Design the axle that joins one wheel of a ward robot to its chain sprocket. Positions run outward from the chassis wall's outer face.
- Two 6004 bearings, bore 20, lie at −40 to −28 and 0 to 12, with a spacer between their inner rings.
- A 6 mm spacer follows inboard, then the sprocket, from −46 to −71: bore 20, keyway 6 wide.
- The wheel's hub, of aluminium 6061-T6, runs from 30 to 54: bore 20, keyway 6 wide. The tyre's middle is at 56.
- Nothing may stand past the rim's outer face, at 92.

Loads: 1,230 N on the tyre at worst, and 120 N m when the other wheel on that side has lost its grip. The chain then pulls with 2,630 N, as far in as −68. Wheel and sprocket must come off for service. The floor is often damp. We build eight a year.

The wheel bends the axle most at the middle of the outer bearing, 50 mm from the load: 1,230 × 50 = 61.5 N m, or 78 MPa in a 20 mm shaft. The chain bends it more, at the middle of the inner bearing: 2,630 × 34 = 89 N m, or 114 MPa, and about 175 with the torsion. C45 carries that with room to spare, turned from both ends and blackened.

A 26 mm collar from 12 to 30 separates the outer bearing from the wheel's hub, and each is clamped against it. Outboard, the 19.96 mm seat stops at 53, 1 mm short of the hub's face, so the nut on the M12 thread clamps the hub and not the shaft's shoulder. Inboard, the shaft ends at −70, 1 mm inside the sprocket, for the same reason. An M8 thread in that end pulls sprocket, spacers and bearings together.

Standard keys drive both ends, in slots 3.5 mm deep: 6 x 6 x 20 in the sprocket, 6 x 6 x 28 in the wheel. At 120 N m the force is 12,000 N. On the short key's 14 × 3.5 mm of straight flank in the axle that is 245 MPa, which calls for steel. In the wheel's hub a key bears on only 2.5 mm, so a short one would press there with 343 MPa, and 6061-T6 yields at about 275. The wheel's slot therefore starts inside the collar, at 24, and ends at 52. The long key's straight flank then bears on the hub from 30 to 49, and 12,000 N on 19 × 2.5 mm is 253 MPa, 8% below yield. The sprocket's keyway is as shallow, and there the short key does press with 343 MPa. Normalised C45 yields at about 305, so the sprocket must be of quenched and tempered C45, which yields at about 370. Both slots are milled in one set-up.

The part in CadQuery (millimetres):

```python
"""Axle."""

import cadquery as cq

HUB_IN = 30
HUB_OUT = 54
AXLE_D, AXLE_END, COLLAR_D, AXLE_THREAD, AXLE_TIP = 20, -70, 26, 12, 77
KEY_W = 6
KEY_L = 20
HUB_KEY_L = 28  # the wheel's key: it starts inside the collar, so that more of its straight flank lies in the hub
KEY_FLOOR = 6.5
BOSS_IN = -40
BOSS_OUT = 12
SPROCKET_L = 25
SPROCKET_GAP = 6
SPROCKET_AT = BOSS_IN - SPROCKET_GAP  # the axle sprocket's outer end
FIT = 0.04
COARSE = {8: 1.25}

AXLE_KEYS = (SPROCKET_AT - SPROCKET_L / 2 + 0.5, HUB_OUT - 2 - HUB_KEY_L / 2)

r, shoulder = AXLE_D / 2, HUB_OUT - 1
axle = (
    cq.Workplane("XZ")
    .polyline([
        (0, AXLE_END),
        (r - 0.5, AXLE_END),
        (r, AXLE_END + 0.5),
        (r, BOSS_OUT),
        (COLLAR_D / 2, BOSS_OUT),
        (COLLAR_D / 2, HUB_IN),
        (r - FIT / 2, HUB_IN),
        (r - FIT / 2, shoulder - 0.5),
        (r - FIT / 2 - 0.5, shoulder),
        (AXLE_THREAD / 2, shoulder),
        (AXLE_THREAD / 2, AXLE_TIP - 1.2),
        (AXLE_THREAD / 2 - 1.2, AXLE_TIP),
        (0, AXLE_TIP),
    ])
    .close()
    .revolve(360, (0, 0, 0), (0, 1, 0))
)

for z, length in zip(AXLE_KEYS, (KEY_L, HUB_KEY_L)):
    keyway = (
        cq.Workplane("YZ")
        .workplane(offset=KEY_FLOOR)
        .center(0, z)
        .slot2D(length, KEY_W, 90)
        .extrude(KEY_W + 1)  # out through the collar's rim
    )
    axle = axle.cut(keyway)

# M8 thread, 18 deep, in the sprocket's end
axle = axle.faces("<Z").workplane(origin=(0, 0, AXLE_END)).cboreHole(6.8, 8, 18, 18 + 3 * COARSE[8])

result = axle
```
